A mobile robot's rear right corner needs a cover that takes knocks from shoes and trolleys; 60 a year. Datum is the floor midway between the drive wheels, x rearward, y right. The outer surface continues that of its neighbours. At heights of 53, 200 and 383 mm, the rear's middle lies at x 331, 338 and 325, a crease at y 186 lies at x 295, 302 and 289, and the side edge at y 240 lies at x 199, 228 and 186. Toward the middle it meets a removable skin whose turned-in side lies at y 123.2 at x 307 and leans 3 degrees toward the middle from there rearward, above it a band that starts at z 336.8, and at the side a cover whose inner face is at y 237 and whose rear end lies 1 mm rearward of the side edge given above. Two lugs, shaped to suit, will hold it from inside at z 108 to 124 and 312 to 332.

A double-curved shell at sixty a year suits thermoforming: one simple tool, and ABS sheet that is tough against kicks. The wall is 3 mm. Pulled off the tool along x, the shape has no undercut, since the facet between crease and side edge leans about 36 degrees to the pull at mid height. The crease is rounded to 30 mm, so the sheet does not thin sharply there.

After forming, the edges are trimmed to y 124.8 and 236.5 and to z 53 and 335.2. That leaves a seam of 1.6 mm to the band, one of 1.9 to 2.2 mm to the leaning side of the skin, and 0.5 mm behind the side cover. The side cover hides only about 1 mm of that edge's width; the other 4 to 5 mm of the cut show from the side, so it is scraped smooth after trimming. There are no screw holes. The lugs are glued to the inner face, so the visible surface stays whole and the tool stays plain.

The part in CadQuery (millimetres):

```python
"""Corner cover right."""

import math
import cadquery as cq

SKIN = 3
SKIRT_Z, WAIST_Z, BASE_TOP = 53, 200, 383
SIDE_Y, CREASE_Y, CREASE_R = 240, 186, 30
SIDE_IN = SIDE_Y - SKIN
END_Y = SIDE_IN - 0.5  # the end covers stop behind the side covers
REAR_ROWS = ((331, 338, 325), (295, 302, 289), (199, 228, 186))
SEAM = 1.6
BAND_Z = 336
BATTERY_SKIN_Y = 124


def crown(row, z):
    """x at the height z, on the parabola through a row's three values."""
    levels = (SKIRT_Z, WAIST_Z, BASE_TOP)
    return sum(x * math.prod((z - b) / (a - b) for b in levels if b != a) for x, a in zip(row, levels))


def end_plan(rows, z, wall):
    """One end of the base in plan: an arc, and a facet at each corner."""
    middle, crease, edge = (crown(row, z) for row in rows)
    tip_x = crease + (edge - crease) * 1.25
    tip_y = CREASE_Y + (SIDE_Y - CREASE_Y) * 1.25
    back = 80
    wire = (
        cq.Workplane("XY", origin=(0, 0, z))
        .moveTo(crease, -CREASE_Y)
        .threePointArc((middle, 0), (crease, CREASE_Y))
        .lineTo(tip_x, tip_y)
        .lineTo(back, tip_y)
        .lineTo(back, -tip_y)
        .lineTo(tip_x, -tip_y)
        .close()
        .val()
    )
    wire = wire.fillet2D(CREASE_R, [v for v in wire.Vertices() if abs(abs(v.Y) - CREASE_Y) < 0.1])
    return wire.offset2D(-wall, "intersection")[0] if wall else wire


def hull(rows, wall=0):
    sections = [end_plan(rows, z, wall) for z in (20, 119, 218, 317, 416)]
    return cq.Workplane(obj=cq.Solid.makeLoft(sections))


rows = REAR_ROWS
y = (BATTERY_SKIN_Y + SEAM / 2, END_Y)
z = (SKIRT_Z, BAND_Z - SEAM / 2)

block = cq.Workplane("XY", origin=(150, y[0], z[0])).box(250, y[1] - y[0], z[1] - z[0], centered=False)

result = hull(rows).cut(hull(rows, SKIN)).intersect(block)
```
